Design the cover that closes the air brake at the back of a rotary table. Depths run inward from the housing's back face, on which the table may lie.

- Housing: 157.4 mm recess, 7.8 deep, with twelve M4 threaded holes on a 146 mm circle in its floor, then a 137 mm bore. Two 4 mm air ports open into the bore at 15. The cover may be fitted in any of several angular positions.
- Brake cylinder: its rear end, 125.6 to 133.8 mm across, lies at 15 and must be clamped forward.
- Rear piston: rests on the cover at 15 with a rim from 112 to 124 mm; its bore is 58 mm.
- Front piston: its 56 mm bore, from 30.7 to 36.0, slides 0.6 mm on the cover and seals there. Air must reach both pistons.
- Spindle: 30 mm, ending at 1.0 with a 0.8 mm chamfer, sealed by a 30 × 47 × 7 lip seal with dust lip. A 64 mm ring turns with it at 37.
- Load: 12.7 kN backward at 7 bar.
- Coolant outside, oil inside; 1,000 yearly.

The cover clamps the cylinder, feeds air, guides a piston and seals the spindle. All of that is concentric, so it is turned from C45 round bar, with milled airways and drilled holes, and blackened.

- **Clamping:** twelve M4 screws share 12.7 kN, 1.06 kN each, or 1,060 / 8.8 = 120 MPa. The flange stays 0.3 mm off the recess floor, so the screws press on the cylinder. Countersunk heads and a rear face 0.5 mm inside the housing let the table lie flat.
- **Air:** a 130 mm land inside the 137 mm bore leaves a ring gallery that meets the ports at any angle. Four airways, 6 wide and 1.5 deep, run from it to 47 mm radius, inside the resting piston's rim. Without them the cylinder's end and the piston's rim would shut off the air.
- **Guide:** 55.9 mm across with one O-ring, it ends 0.8 mm short of the turning ring.
- **Spindle seal:** the 47 mm seat is 9 deep. The seal sits 2 mm down, which keeps its dust lip off the spindle's chamfer.

CAD program (build123d, mm):

```python
"""Rear cover.

z runs outward from the guide's inner end, 36.2 mm deep in the housing, to the rear face, 0.5 mm deep.
REAR_Y and STOP_Y are measured from the front of the table's faceplate, 155 mm ahead of the housing's back face.
"""

from collections import namedtuple
from math import cos, radians, sin
from build123d import *

Thread = namedtuple("Thread", "d pitch drill clear", defaults=[None])
M4 = Thread(4, 0.7, 3.3, 4.5)
Holes = namedtuple("Holes", "at size mouth end kind", defaults=["drill"])
SINK = 2.24  # head of an ISO 10642 screw, in diameters
RUN_OUT = 3  # pitches of drilled hole under a blind thread


def polar(r, angle):
    return r * cos(radians(angle)), r * sin(radians(angle))


def circle(d, count, start=0):
    return [polar(d / 2, start + 360 * k / count) for k in range(count)]


SLIP = 0.06
RUNNING = 0.1
LEAD_IN = 0.8
GROOVE_W = 3.2
STATIC = 2
SLIDING = 2.15
TAIL_D = 30
REAR_SEAL = (TAIL_D, 47, 7)
REAR_SEAL_SUNK = 2
REAR_SPIGOT_D = 137
GUIDE_D = 56
STOP_Y = 140
AIRWAYS, AIRWAY_W, AIRWAY_DEPTH, AIRWAY_START, GALLERY_D = 4, 6, 1.5, 50, 130
REAR_Y, REAR_D, REAR_BORE, GUIDE_GROOVE = 118.8, 157, 38, 1.4
GUIDE_L = STOP_Y - REAR_Y
REAR_GROOVE, REAR_FLANGE, REAR_L = GUIDE_L + 3, GUIDE_L + 7.5, GUIDE_L + 14.5
REAR_SCREWS = circle(146, 12)
REAR_HOLES = [Holes(REAR_SCREWS, M4, REAR_L, REAR_FLANGE, "sink")]


def rod(d, z0, z1, mode=Mode.ADD):
    with Locations((0, 0, (z0 + z1) / 2)):
        Cylinder(d / 2, abs(z1 - z0), mode=mode)


def bore(d, z0, z1):
    rod(d, z0, z1, Mode.SUBTRACT)


def groove(inner, outer, z, width=GROOVE_W):
    add(washer(inner, outer, width).moved(Pos(0, 0, z)), mode=Mode.SUBTRACT)


def drill(rows, face=Plane.XY):
    for at, size, mouth, end, kind in rows:
        way = 1 if end > mouth else -1
        with Locations(*[face.location * Pos(*p) for p in at]):
            if kind == "sink":
                bore(size.clear, mouth, end)
                with Locations(Plane((0, 0, mouth), z_dir=(0, 0, way))):
                    Cone(SINK * size.d / 2, 0, SINK * size.d / 2, align=(Align.CENTER, Align.CENTER, Align.MIN), mode=Mode.SUBTRACT)
            elif isinstance(size, Thread):
                bore(size.d, mouth, end)
                if kind != "through":
                    bore(size.drill, end, end + way * RUN_OUT * size.pitch)
            else:
                bore(size, mouth, end)


def rims(part, *places, face=Plane.XY):
    """The round edges at each (diameter, z)."""
    return [e for e in part.edges().filter_by(GeomType.CIRCLE) for d, z in places
            if abs(2 * e.radius - d) < 0.15 and abs(face.to_local_coords(e.arc_center).Z - z) < 0.01]


def washer(inner, outer, thick):
    with BuildPart() as ring:
        rod(outer, 0, thick)
        bore(inner, 0, thick)
    return ring.part


with BuildPart() as cover:
    for d, start in ((GUIDE_D - RUNNING, 0), (GALLERY_D, GUIDE_L), (REAR_SPIGOT_D - SLIP, GUIDE_L + AIRWAY_DEPTH), (REAR_D, REAR_FLANGE)):
        rod(d, start, REAR_L)
    bore(REAR_BORE, 0, REAR_L)
    bore(REAR_SEAL[1], REAR_L - REAR_SEAL[2] - REAR_SEAL_SUNK, REAR_L)
    chamfer(rims(cover, (REAR_SPIGOT_D, GUIDE_L + AIRWAY_DEPTH), (REAR_SEAL[1], REAR_L)), LEAD_IN)
    groove(GUIDE_D - 2 * SLIDING, GUIDE_D, GUIDE_GROOVE)
    groove(REAR_SPIGOT_D - 2 * STATIC, REAR_SPIGOT_D, REAR_GROOVE)
    with BuildSketch(Plane.XY.offset(GUIDE_L)):  # airways from the gallery, which meets the ports however the cover is turned
        with PolarLocations(GALLERY_D / 2, AIRWAYS):
            SlotCenterToCenter(GALLERY_D - 2 * AIRWAY_START, AIRWAY_W)
    extrude(amount=AIRWAY_DEPTH, mode=Mode.SUBTRACT)
    drill(REAR_HOLES)

result = cover.part
```
